A camera pod stands on the nose of a robotic mower. This is its lower half, which closes it against rain. Millimetres in the mower's axes: y astern, z up.
- It stands in a pocket of the shell with its floor at z 213.5. Plan corners: (±57.8,-137), (±57.8,-114), (±42.8,-96.4), with radii of 3, 6 and 5, all 0.45 tighter at the floor and opening upward by 1 degree.
- The pocket's floor is 3.4 mm thick. It has 4.5 mm holes at (±46,-125) and (±34,-106.5) for thread-forming screws 3.9 x 13, a 16 mm hole at (0,-112) for two leads of 2.5 mm, and a 6 mm drain at (0,-126), which also clears the stub of this part's sprue.
- Hood and face close the pod above a sloping seam: z 224 at y -137, rising 40 degrees astern. Their tongues reach 3 mm below it, 1.55 mm inside the outer surface, and are bonded.
- Sun, hosing, knocks when the mower bumps.
- Yearly need: 30,000.

Part of it shows and stands in the sun, and it is bonded to its neighbours, so I mould it in ASA, which keeps its colour and takes adhesive well.

It is an open tray with walls and floor of 3.2 mm. The sides have 0.75 degrees of draft, which follows the pocket and leaves about 0.2 mm at the foot. The walls end on the sloping seam, low in front and high behind.

Along the seam the wall is cut back from inside to a lip of 1.4 mm, 3.15 mm deep. The tongues stand behind that lip with 0.15 mm for glue, so water meets a bonded step and not a butt joint.

Four bosses take the screws from below. Their holes are 10.5 mm deep and end blind under 2 mm of plastic, so no screw opens a way into the pod. The only way through the floor is a 9 mm hole for a sealing grommet round the two leads.

The inside corners along the floor and at the roots of the bosses have a radius of 1 mm, because a knock can start a crack in a sharp one. The tightest place is between the rear bosses and the back wall: 2.1 mm at the floor, just enough for two such radii. The two upright corners in front have 1.1 mm. If they followed the outside, whose radius of 3 mm is less than the wall, they would have only 0.3 mm.

The model, in build123d:

```python
"""Pod base."""

from math import radians, tan
from build123d import *

BOSS = 8.6
PILOT = 3.1
POD_SEAM = ((0, -137, 224), (0, 0.645, -0.764))
POD_PLAN = [(57.8, -137, 3), (57.8, -114, 6), (42.8, -96.4, 5)]
POD_Z, POD_WALL, POD_SCREWS, POD_GROMMET = 213.5, 3.2, [(46, -125), (34, -106.5)], (0, -112)  # it stands on a shelf of the shell
POD_LIP, POD_LAP, GLUE = 1.4, 3, 0.15  # hood and face lap into a rebate of the base
ROOT_R, FRONT_R = 1, 5  # inside corners: along the floor, and in front, where the plan's 5 leaves 1.1 inside the wall
UP = Vector(0, 0, 1)


def pairs(points):
    """Each point and its mirror image on the right side."""
    return [(s * p[0], *p[1:]) for p in points for s in (1, -1)]


def whole(half):
    """A plan from its left half."""
    return [*half, *((-x, *rest) for x, *rest in half[::-1])]


def outline(corners, z=0, grow=0):
    """Corners (x, y, radius), counter-clockwise, as a rounded wire that stands out by grow."""
    points, bends = [Vector(x, y, z) for x, y, _ in corners], []
    for k, p in enumerate(points):
        a, b = (p - points[k - 1]).normalized(), (points[(k + 1) % len(points)] - p).normalized()
        out, turn = (a.cross(UP) + b.cross(UP)) / (1 + a.dot(b)), a.cross(b).Z
        r = corners[k][2] and max(corners[k][2] + (grow if turn > 0 else -grow), 0.3)
        p, run = p + out * grow, r * abs(turn) / (1 + a.dot(b))
        bends.append((p - a * run, a, p + b * run, r))
    edges = []
    for k, (start, way, end, r) in enumerate(bends):
        edges += [Edge.make_tangent_arc(start, way, end)] if r else []
        edges.append(Edge.make_line(end, bends[(k + 1) % len(bends)][0]))
    return Wire(edges)


def block(corners, z0, z1, grow=0, draft=1):
    """A drafted extrusion: the plan at z0, narrowing toward z1."""
    if not draft:
        return Solid.extrude(Face(outline(corners, z0, grow)), UP * (z1 - z0))
    return Solid.make_loft([outline(corners, z0, grow), outline(corners, z1, grow - abs(z1 - z0) * tan(radians(draft)))], ruled=True)


def peg(x, y, z0, z1, d, draft=1):
    """A drafted pin: diameter d at z0, narrowing toward z1 (widening, if the draft is negative)."""
    at, h = Plane((x, y, z0), x_dir=(1, 0, 0), z_dir=UP * (z1 - z0)), abs(z1 - z0)
    return Solid.make_cone(d / 2, d / 2 - h * tan(radians(draft)), h, at) if draft else Solid.make_cylinder(d / 2, h, at)


def boss(x, y, tip, root, d=BOSS):
    return peg(x, y, tip, root, d, -0.75)


def pilot(x, y, mouth, floor, d=PILOT):
    return peg(x, y, mouth, floor, d, 0 if abs(floor - mouth) < 8 else 0.55)


def faceted(faces, wall=0, centre=(0, 0, 0)):
    """What lies behind all of these flat faces and their mirror images, less a wall."""
    solid = Solid.make_box(400, 400, 400, Plane(Vector(centre) - (200, 200, 200)))
    for (x, y, z), (a, b, c) in faces:
        for s in (1, -1) if a else (1,):
            normal = Vector(s * a, b, c).normalized()
            solid = solid.split(Plane(Vector(s * x, y, z) - normal * wall, z_dir=normal), Keep.BOTTOM)
    return solid


POD = (0, -130, 250)


def under_seam(shift=0):
    return faceted([(POD_SEAM[0], tuple(-v for v in POD_SEAM[1]))], -shift, POD)


def pod_base_body(wall=0, front_r=POD_PLAN[0][2]):
    return block(whole([(*POD_PLAN[0][:2], front_r), *POD_PLAN[1:]]), 266 + wall, POD_Z + wall, -wall, 0.75)


with BuildPart() as base:
    add(pod_base_body())
    add([pod_base_body(POD_WALL, FRONT_R), pod_base_body(POD_LIP) - under_seam(-POD_LAP - GLUE)], mode=Mode.SUBTRACT)
    add(under_seam(), mode=Mode.INTERSECT)
    # Blind bosses, and the hole of a grommet
    add([boss(x, y, POD_Z + 12.5, POD_Z + 1, BOSS - 0.6) for x, y in pairs(POD_SCREWS)])
    fillet([e for e in base.edges() if abs(e.center().Z - POD_Z - POD_WALL) < 0.01], ROOT_R)  # where walls and bosses meet the floor
    add([pilot(x, y, POD_Z, POD_Z + 10.5) for x, y in pairs(POD_SCREWS)] + [peg(*POD_GROMMET, POD_Z - 1, POD_Z + 4, 9, 0)], mode=Mode.SUBTRACT)

result = base.part
```
